In a stud welder a moving coil drives a brass shaft that is live with weld current. This part joins the two and must keep them electrically apart.

Positions are along the axis, from the shoulder of the coil's stem:
- The stem is 12 mm across and enters by 10.5.
- The shaft's end is at 14, with a socket 14 mm wide and 9.5 deep.
- Each joint gets a 3 x 20 spring pin across it, at 5.5 and at 18.5.
- An encoder scale, 14 x 6 mm, has to sit 17 mm below the axis, from 0 to 14.
- Two 1.5 mm coil leads lie in a slot on top of the stem and must come out upward within the first 4 mm.
- All this moves 10 mm in a bore of 46.
- Thrust is 122 N, 30 times a minute, and the moving mass should stay low.

400 needed yearly.

It has to insulate, stay light and hold pins and glue, so I mill it from phenolic laminate, standing on end, with the spigot cut first.

The body is 22 mm across and 14 long, the length of the scale and the distance between the two shoulders. A 12 mm hole, 11 deep, takes the stem with half a millimetre to spare for glue. In front a 14 mm spigot, 9 long, fills the shaft's socket.

With slot, chamfers and pin holes taken off, each glued joint keeps at least 300 mm², so 122 N makes 0.4 MPa at most. The cross pins back the glue up. At its pin hole the spigot has 112 mm² left, which is 1.1 MPa.

A foot 8 wide reaches down to 17 mm and carries the scale. Fillets of 3.5 run it into the round body. On top, a notch 4 × 4 at the rear edge lets the leads out.

CAD program (build123d, mm):

```python
"""Coupler. Joins the coil to the lift shaft, and carries the encoder's scale on its foot."""

import math
from build123d import *

AXIS_Z = 97  # height of the part's axis in the whole welder, where the stem's shoulder lies at y = 130; the part's own origin is on the axis at that shoulder
LEAD = 0.5  # lead-in chamfer
BREAK = 0.3  # broken edge
PLAY = 0.04  # running, slip and bonded fits, taken off the shaft
STEM_TIP_D = 12
LEAD_SLOT_W = 4
LEAD_EXIT_Y = 132
COUPLER_D, COUPLER_Y, STEM_END = 22, (130, 144), 140.5
COUPLER_FOOT_W, COUPLER_FOOT_R, COUPLER_FILLET = 8, 17, 3.5
SHAFT_SOCKET_D, SHAFT_SOCKET_END = 14, 153.5
CROSS_PIN_D = 3
STEM_PIN_Y = 135.5
SHAFT_PIN_Y = 148.5
COUPLER_AT = Vector(0, COUPLER_Y[0], AXIS_Z)
FRONT = (0, 1, 0)
STANDING = (Align.CENTER, Align.CENTER, Align.MIN)


def wide(width, middle=0):
    return middle - width / 2, middle + width / 2


def slab(o, x, y, z, mode=Mode.ADD):
    """A box between three pairs of limits."""
    with Locations(Vector(sum(x), sum(y), sum(z)) / 2 - o):
        Box(*(abs(b - a) for a, b in (x, y, z)), mode=mode)


def mouths(o, axis, spots, start, end):
    """Places at station `start` of that axis, looking toward `end`."""
    k = "xyz".index(axis)
    way = Vector(*[math.copysign(1, end - start) * (i == k) for i in range(3)])
    return Locations(*[Plane(Vector(*spot[:k], start, *spot[k:]) - o, z_dir=way) for spot in spots])


def holes(o, axis, spots, d, start, end, lead=0):
    """Plain holes, with a 45 degree chamfer of width `lead` at their mouths."""
    with mouths(o, axis, spots, start, end):
        Cylinder(d / 2, abs(end - start), align=STANDING, mode=Mode.SUBTRACT)
        if lead:
            Cone(d / 2 + lead, d / 2, lead, align=STANDING, mode=Mode.SUBTRACT)


def section(*corners):
    """Half section of a round piece from (diameter, station) or (diameter, station, chamfer). The first station is the piece's origin."""
    points = [Vector(c[0] / 2, c[1] - corners[0][1]) for c in corners]
    outline = []
    for before, here, after, corner in zip(points[-1:] + points, points, points[1:] + points[:1], corners):
        outline += [here + (other - here).normalized() * corner[2] for other in (before, after)] if len(corner) > 2 else [here]
    return Face(Wire.make_polygon(outline))


o, (rear, front), spigot = COUPLER_AT, COUPLER_Y, SHAFT_SOCKET_D - PLAY
with BuildPart() as coupler:
    with BuildSketch(Plane.XZ) as outline:
        Circle(COUPLER_D / 2)
        Rectangle(COUPLER_FOOT_W, COUPLER_FOOT_R, align=(Align.CENTER, Align.MAX))
        fillet(outline.vertices().filter_by(lambda v: -COUPLER_D / 2 < v.Y < -1), COUPLER_FILLET)
    extrude(amount=front - rear, dir=FRONT)
    revolve(Pos(0, front - rear) * section((0, front), (spigot, front), (spigot, SHAFT_SOCKET_END - LEAD, LEAD), (0, SHAFT_SOCKET_END - LEAD)), Axis.Y)
    holes(o, "y", [(0, AXIS_Z)], STEM_TIP_D, rear, STEM_END + LEAD, BREAK)
    holes(o, "x", [(STEM_PIN_Y, AXIS_Z), (SHAFT_PIN_Y, AXIS_Z)], CROSS_PIN_D, -COUPLER_D, COUPLER_D)
    slab(o, wide(LEAD_SLOT_W), wide(LEAD_SLOT_W, LEAD_EXIT_Y), (AXIS_Z, AXIS_Z + COUPLER_D), Mode.SUBTRACT)  # the leads come out here

result = coupler.part
```
